We need a holder for the small depth camera behind the robot's front panel.

Datum: the middle of the camera's back face, and the top of the chassis pads. The camera is 88 mm wide, 21 high and 25 deep, and weighs 75 g. It looks straight ahead, with its axis 15 mm above the pads. Two M3 threads in its back are 45 mm apart, level with the axis. Its nose enters a window in the panel with about 0.3 mm of gap all round, so it must be possible to shift it a little when it is fitted.

The chassis has two M5 threads 19 mm behind the camera's back, one 19 mm to the left of the middle and one 9 mm to the right. The floor shakes it. 1,200 a year.

An upright face for the camera and a level one for the chassis make an angle, and 75 g asks for little strength. One bend in 2 mm DC01 sheet does it. A milled block would cost more and hold no better.

The upright is 30 mm high and 54 wide, which leaves 4.5 mm outside the camera's screws. The foot is 25 mm long, and its holes are where the chassis has its threads, off the middle.

The inside radius of the bend is 2 mm, equal to the sheet. It ends 4 mm above the pads and the camera's lower edge is at 4.5 mm, so the camera's back lies flat.

The holes are 3.4 and 5.5 mm. Together they let the camera move 0.45 mm to each side before the screws are tightened. Up and down only the M3 holes give play, 0.2 mm each way, and that is too little. The bend can easily put these holes 0.2 mm too high or too low, and an error of 1 degree in its angle moves the nose, 25 mm further forward, by another 0.44 mm. These 0.64 mm are more than the play and the window's gap together, 0.5 mm, so as drawn the nose can foul the panel. The M3 holes must become upright slots of 3.4 x 5.4 mm, which give 1.2 mm each way and leave over 0.5 mm for the window's own error. A lowered camera still lies flat, since the bend curves away from it. Zinc plating keeps rust away.

CAD program (CadQuery, mm):

```python
"""Depth camera bracket.

The origin lies under the middle of the camera's back face, level with the top of the pads.
The bracket is drawn with the camera looking to +x, so the robot's left is at +y.
"""

import cadquery as cq


def grid_of(centre, dx, dy):
    return [(centre[0] + x, centre[1] + y) for x in sorted({-dx / 2, dx / 2}) for y in sorted({-dy / 2, dy / 2})]


CLEAR = {3: 3.4, 5: 5.5}
WINDOW_Z = 73
PAD_Z = 58
DEPTH_FEET = grid_of((-430, -5), 0, 28)
DEPTH_X, DEPTH_DEEP, DEPTH_SCREWS = -474, 25, grid_of((0, 0), 45, 0)

thick, wide, high = 2, 54, 30
bend = 1.5 * thick  # radius at mid-thickness

feet = (
    cq.Workplane("XY")
    .pushPoints([(DEPTH_X + DEPTH_DEEP - x, -y) for x, y in DEPTH_FEET])
    .circle(CLEAR[5] / 2)
    .extrude(thick)
)
screws = (
    cq.Workplane("YZ")
    .pushPoints([(y, WINDOW_Z - PAD_Z) for y, _ in DEPTH_SCREWS])
    .circle(CLEAR[3] / 2)
    .extrude(-thick)
)

result = (
    cq.Workplane("XZ")
    .polyline([(-DEPTH_DEEP, 0), (0, 0), (0, high), (-thick, high), (-thick, thick), (-DEPTH_DEEP, thick)])
    .close()
    .extrude(wide / 2, both=True)
    .edges(cq.selectors.NearestToPointSelector((0, 0, 0)))
    .fillet(bend + thick / 2)
    .edges(cq.selectors.NearestToPointSelector((-thick, 0, thick)))
    .fillet(bend - thick / 2)
    .cut(feet)
    .cut(screws)
)
```
